Four rollers carry the carriage of a small linear axis inside an anodised aluminium beam. They should run quietly and without grease.

- Track: a vee groove with 90° between its flanks and a 3 mm wide flat bottom, 16.5 mm from the roller's axis. The flanks end 13 mm from the axis.
- Opposite wall: 19 mm from the axis.
- Next roller: axis 34.5 mm away, same height.
- Axle: carries two 688 bearings (8 × 16 × 5 mm), their inner rings 1 mm apart. The outer rings turn with the roller.
- Load along the axis: 100 N running, 200 N in an end impact. The vee adds as much again sideways.
- About 340 rpm at full speed.
- Yearly need: 1,200.

Running dry on anodised aluminium calls for a tyre softer than the track. Acetal does that, slides well if it scuffs, and turns cleanly from rod, so the whole roller is one piece.

It is 32 mm across, which leaves 2.5 mm to the next roller and 3 mm to the opposite wall. The crown is 4 mm wide, wider than the track's 3 mm flat, and stops 0.5 mm short of it. The 45° flanks therefore carry the load and hold the roller in height as well as sideways.

The width is 11 mm, two bearings and the 1 mm between them. A rib of 14.4 mm bore separates the outer rings. The seats are 0.09 mm under the bearing's 16 mm, a heavy press by metal standards, because plastic relaxes. About 4.5 mm of acetal remains round the bearings at the end faces.

Flat spots after long standing under load have to be tested.

CAD program (CadQuery, mm):

```python
"""Roller."""

import cadquery as cq

EDGE = 0.3  # chamfer at the mouth of each bearing seat
B688 = (8, 16, 5, 10.6)
ROLLER_D, ROLLER_TIP, ROLLER_RIB, ROLLER_RIB_D, ROLLER_GRIP = 32, 4, 1, 14.4, 0.09
ROLLER_W = 2 * B688[2] + ROLLER_RIB


def turned(profile):
    """Revolves (diameter, z) points about z."""
    return cq.Workplane("XZ").polyline([(d / 2, z) for d, z in profile]).close().revolve(360, (0, 0, 0), (0, 1, 0))


bore, side, half = B688[1] - ROLLER_GRIP, ROLLER_D - ROLLER_W + ROLLER_TIP, ROLLER_W / 2
upper = [(ROLLER_RIB_D, ROLLER_RIB / 2), (bore, ROLLER_RIB / 2), (bore, half - EDGE), (bore + 2 * EDGE, half), (side, half),
         (ROLLER_D, ROLLER_TIP / 2)]
roller = turned(upper + [(d, -z) for d, z in reversed(upper)])

result = roller
```
